When a picking tool is bolted back onto its robot after cleaning, it must return to the same centre. Design the small piece that centres it.

The tool's top plate is 6.35 mm thick and has a 20 mm hole on the robot's roll axis. The robot's flange lies flat on that plate and has a recess, 31.5 mm H7 and 6 mm deep, on the same axis. Four M6 screws hold the two together and carry the load, and a separate pin sets the angle. Your piece stays with the tool and mustn't stick out below the plate. It gets damp and is handled with dirty gloves. One per robot, 50 a year.

It is a stepped ring, turned from 6061 bar, with both diameters on one axis.

The lower step is 20.03 mm across and 5 mm long. It is pressed into the plate's hole and ends 1.35 mm above the underside. The shoulder above it rests on the plate and sets the depth. As the fit holds the ring to the tool, no screws are needed.

The upper step is 31.46 mm, 0.04 mm under the recess, so it centres the tool yet slides in by hand. It stands 5 mm high in a recess of 6 mm, so the flange always seats on the plate and never on the ring. A 1 mm chamfer on its top edge helps it find the recess. A 12 mm bore runs through the middle.

CAD program (build123d, mm):

```python
"""Tool pilot."""

from types import SimpleNamespace as Sizes
from build123d import *

SLIP = 0.04  # off the shaft, on diameter
PRESS = 0.03
EDGE = 0.5
FLANGE = Sizes(body=77, d=63, nose=8, pcd=50, recess=31.5, recess_depth=6, pin=6, pin_depth=7, thread=11.5, floor=16)  # ISO 9409-1-50-4-M6
TOOL_PILOT = 20


def half_section(*corners):
    """A turned piece's outline through (diameter, z); a third number is a chamfer, or a radius if negative."""
    with BuildSketch() as sketch:
        with BuildLine():
            Polyline([(d / 2, z) for d, z, *_ in corners], close=True)
        make_face()
        for d, z, size in (c for c in corners if len(c) == 3):
            corner = sketch.vertices().sort_by_distance((d / 2, z, 0))[0]
            if size > 0:
                chamfer(corner, size)
            else:
                fillet(corner, -size)
    return Plane.XZ * sketch.face()


def tool_pilot_section():
    return half_section((12, -5, EDGE), (TOOL_PILOT + PRESS, -5, EDGE), (TOOL_PILOT + PRESS, 0), (FLANGE.recess - SLIP, 0, 0.3), (FLANGE.recess - SLIP, 5, 1), (12, 5, EDGE))


with BuildPart() as pilot:
    revolve(tool_pilot_section(), Axis.Z)

result = pilot.part
```
